A gripper jaw carries sacks on a row of eight stainless steel tines, each 22 mm wide, at 100 mm pitch. This bar joins them; two bars, one above the other, make a row. The tines are welded to one face. Two levers bear on the other face, 200 mm either side of the bar's middle, and each holds it with one M8 screw that comes through the lever. At worst, each tine pushes on the bar with 180 N, square to its face. Damp fertiliser dust settles on the jaw, and paint would be scraped off. A gripper has eight bars, so 960 are needed a year.

Stainless 304 suits the damp dust and welds to stainless tines without any coating to lose.

The outermost tines stand 150 and 50 mm beyond each lever, so the bar bends there with 180 N x 0.2 m = 36 N m. A flat bar of 30 x 8 mm, weakened by the screw's hole, sees about 153 MPa. That is three quarters of the material's yield, and the next thinner stock, 6 mm, would pass it.

The length of 730 mm passes the last tines' edges by 4 mm, enough for the weld to run round. The two M8 threads go right through the 8 mm and give six turns, so no nut gets in the sacks' way. They are tapped after welding, which would otherwise pull them out of place. Flat bar needs only sawing to length.

CAD program (FreeCAD, mm):

```python
"""Tine bar."""

import FreeCAD as App
import Part
from FreeCAD import Vector

LEVER_Y = 200
TINES = 8
TINE_PITCH = 100
BAR = (8, 30)
BAR_L = (TINES - 1) * TINE_PITCH + 30

bar = Part.makeBox(BAR[0], BAR_L, BAR[1], Vector(-BAR[0] / 2, -BAR_L / 2, -BAR[1] / 2))
for way in (1, -1):
    bar = bar.cut(Part.makeCylinder(8 / 2, BAR[0] + 2, Vector(-BAR[0] / 2 - 1, way * LEVER_Y, 0), Vector(1, 0, 0)))

result = bar
Part.show(result)
```
